Ten cables and hoses rise through the middle of a robot's turntable and must be gripped just above it, on the swivel axis, so that half a turn either way twists them evenly and pulls on no plug. The grip is a rubber grommet with a Ø55 body and a Ø67 flange, which goes in from below; its flange bears against a face 83 mm above the table. The table has a Ø72 opening round the axis and two M6 threads 78 from it, 20 either side of the centre line. Allow for an upward pull of 200 N. One goes into each of thirty robots a year, indoors.

A grommet over an opening and screws beside it call for a foot, an upright and a shelf. One strip of 5 mm S235, laser cut and bent twice, gives all three without a weld, and powder coating protects it.

The upright's near face stands 47.5 mm from the axis, 11.5 clear of the table's opening. The shelf turns back over the axis with its Ø55 hole. Its flat underside begins 42.5 from the axis, so the Ø67 flange lies flat. With a width of 80 there are 12.5 mm of sheet beside the hole, and 12 at the free end.

A 200 N pull bends the foot most at its screws: 200 × 78 = 15.6 N m on a section 66.8 wide, about 56 MPa. The foot's holes are 6.6 for M6 and lie clear of the bend, so a key reaches both screws from above.

The part in build123d (millimetres):

```python
"""Harness bracket. Y points up: the table's face lies at Y = 347, and the swivel axis stands at X = 0, Z = 40."""

import math
from collections import namedtuple
from build123d import *

STOCK = 3
LEAD = 0.5
RAMP, RAMP_ANGLE = 3, 20  # the lead-in of a bore that an O-ring enters, ISO 3601-2
PITCH = {3: 0.5, 4: 0.7, 5: 0.8, 6: 1, 8: 1.25, 10: 1.5, 12: 1.75, 16: 2, 20: 2.5}
CLEAR = {3: 3.4, 4: 4.5, 5: 5.5, 6: 6.6, 8: 9, 10: 11, 12: 13.5, 16: 17.5, 20: 22}
SINK = {3: 6.5, 4: 8, 5: 10, 6: 11, 8: 15, 10: 18, 12: 20, 16: 26, 20: 33}  # counterbores for the heads of ISO 4762 screws
DRILL_POINT = 118
NY = (0, -1, 0)
PZ = (0, 0, 1)
Cut = namedtuple("Cut", "kind places way d depth more")


def drilled(places, way, d, depth):
    return Cut("drill", places, way, d, depth, 0)


def drill_depth(cut):
    """How deep the full diameter of a feature's drill goes."""
    return cut.depth + {"tap": 3 * PITCH.get(cut.d, 0), "ream": 0.5}.get(cut.kind, 0)


def drill_size(cut):
    return {"tap": round((cut.d - PITCH.get(cut.d, 0)) * 10 + 0.01) / 10, "ream": cut.d - 0.3, "bolt": CLEAR.get(cut.d)}.get(cut.kind, cut.d)


def cutter(cut):
    """What one place of a feature takes away, along +Z from its face."""
    r, drill = cut.d / 2, drill_size(cut) / 2
    point = [(drill, drill_depth(cut)), (0, drill_depth(cut) + drill / math.tan(math.radians(DRILL_POINT / 2)))]
    if cut.kind in ("face", "back"):
        outline = [(0, -STOCK - 0.5), (r, -STOCK - 0.5), (r, 0), (0, 0)]
    elif cut.kind == "groove":
        outline = [(r - cut.more / 2, 0), (r + cut.more / 2, 0), (r + cut.more / 2, cut.depth), (r - cut.more / 2, cut.depth)]
    elif cut.kind in ("seat", "cheek", "lead"):
        outline = [(0, 0), (r + LEAD, 0), (r, LEAD), (r, cut.depth), (0, cut.depth)]
    elif cut.kind == "sealed":
        outline = [(0, 0), (r + RAMP * math.tan(math.radians(RAMP_ANGLE)), 0), (r, RAMP), (r, cut.depth), (0, cut.depth)]
    elif cut.kind == "line":
        outline = [(0, 0), (r, 0), (r, cut.depth), (0, cut.depth)]
    elif cut.kind in ("tap", "ream"):
        outline = [(0, 0), (r, 0), (r, cut.depth), (drill, cut.depth), *point]
    elif cut.kind == "bolt" and any(cut.more):
        sunk, above = cut.more
        outline = [(0, -above), (SINK[cut.d] / 2, -above), (SINK[cut.d] / 2, sunk), (drill, sunk), *point]
    else:
        outline = [(0, 0), (drill, 0), *point]
    return spun(outline)


def machine(*cuts):
    """Takes the features out of the part that is being built."""
    for cut in cuts:
        tool = cutter(cut)
        add([Plane(at, z_dir=cut.way).location * tool for at in cut.places], mode=Mode.SUBTRACT)


def outline(points, radius=0, plane=Plane.XY):
    """A face through the points, with its corners rounded."""
    face = Face(Wire.make_polygon([Vector(*p) for p in points]))
    face = face if face.normal_at().Z > 0 else Face(Wire.make_polygon([Vector(*p) for p in points[::-1]]))
    return plane.location * (face.fillet_2d(radius, face.vertices()) if radius else face)


def belted(discs, plane=Plane.XY):
    """The face inside a band stretched round the discs (x, y, r), given anticlockwise."""
    spans = []
    for (x0, y0, r0), (x1, y1, r1) in zip(discs, discs[1:] + discs[:1]):
        turn = math.atan2(y1 - y0, x1 - x0) - math.acos((r0 - r1) / math.hypot(x1 - x0, y1 - y0))
        out = Vector(math.cos(turn), math.sin(turn))
        spans.append((Vector(x0, y0) + out * r0, Vector(x1, y1) + out * r1))
    edges = []
    for (a, b), (c, _) in zip(spans, spans[1:] + spans[:1]):
        edges += [Edge.make_line(a, b), Edge.make_tangent_arc(b, b - a, c)]
    return plane.location * Face(Wire(edges))


def spun(points, plane=Plane.XY):
    """The body that a half section of points (r, z) sweeps about the plane's normal."""
    return plane.location * Solid.revolve(Face(Wire.make_polygon([Vector(r, 0, z) for r, z in points])), 360, Axis.Z)


HARNESS_BORE = 55
TABLE_Z = 345
HARNESS_GRIP = (0, 0, 430)
GRIP_SCREWS_X = 78
GRIP_SCREWS_Y = (-20, 20)
GRIP_SHEET = 5
Fold = namedtuple("Fold", "path t length holes cuts", defaults=[(), ()])  # path: the sheet's middle line, from corner to corner


def bend_radius(t):
    return t if t < 6 else 1.5 * t


def notch_face(notches, plane, reach):
    """A notch that runs along the plane's X to an edge within reach."""
    r, half = notches.d / 2, notches.more / 2
    return belted([(0, -half, r), (reach, -half, r), (reach, half, r), (0, half, r)] if half else [(0, 0, r), (reach, 0, r)], plane)


def cable_bracket(grip, bore, width):
    """A foot on the table, an upright, and a shelf with the hole for a grommet."""
    (x, _, z), table, t, upright = grip, TABLE_Z + 2, GRIP_SHEET, 50
    holes = [drilled([(x, z + t, width / 2)], NY, bore, t), drilled([(GRIP_SCREWS_X, table + t, width / 2 + v) for v in GRIP_SCREWS_Y], NY, CLEAR[6], t)]
    return Fold([(GRIP_SCREWS_X + 14, table + t / 2), (upright, table + t / 2), (upright, z + t / 2), (x - bore / 2 - 12, z + t / 2)], t, width, holes)


HARNESS_BRACKET = cable_bracket(HARNESS_GRIP, HARNESS_BORE, 80)
fold = HARNESS_BRACKET

path = [Vector(*p) for p in fold.path]
ways = [(b - a).normalized() for a, b in zip(path, path[1:])]
lefts = [Vector(-w.Y, w.X) for w in (ways[0], *ways, ways[-1])]
sides = [[p + (a + b) * (side * fold.t / 2 / (1 + a.dot(b))) for p, a, b in zip(path, lefts, lefts[1:])] for side in (1, -1)]
face = outline([tuple(p) for p in sides[0] + sides[1][::-1]])
for k, (a, b) in enumerate(zip(ways, ways[1:]), 1):
    inner, outer = (sides[0][k], sides[1][k]) if a.cross(b).Z > 0 else (sides[1][k], sides[0][k])
    for corner, r in ((inner, bend_radius(fold.t)), (outer, bend_radius(fold.t) + fold.t)):
        face = face.fillet_2d(r, [face.vertices().sort_by_distance(corner)[0]])
with BuildPart() as part:
    extrude(face, fold.length, dir=PZ)
    for holes in fold.holes:
        for start in (Vector(at) - Vector(holes.way) * 0.1 for at in holes.places):
            if holes.kind == "notch":
                extrude(notch_face(holes, Plane(start, x_dir=-ways[0], z_dir=holes.way), (start - path[0]).dot(ways[0]) + 1), fold.t + 0.2, dir=holes.way, mode=Mode.SUBTRACT)
            else:
                add(Solid.make_cylinder(drill_size(holes) / 2, fold.t + 0.2, Plane(start, z_dir=holes.way)), mode=Mode.SUBTRACT)
    machine(*fold.cuts)

result = part.part
```
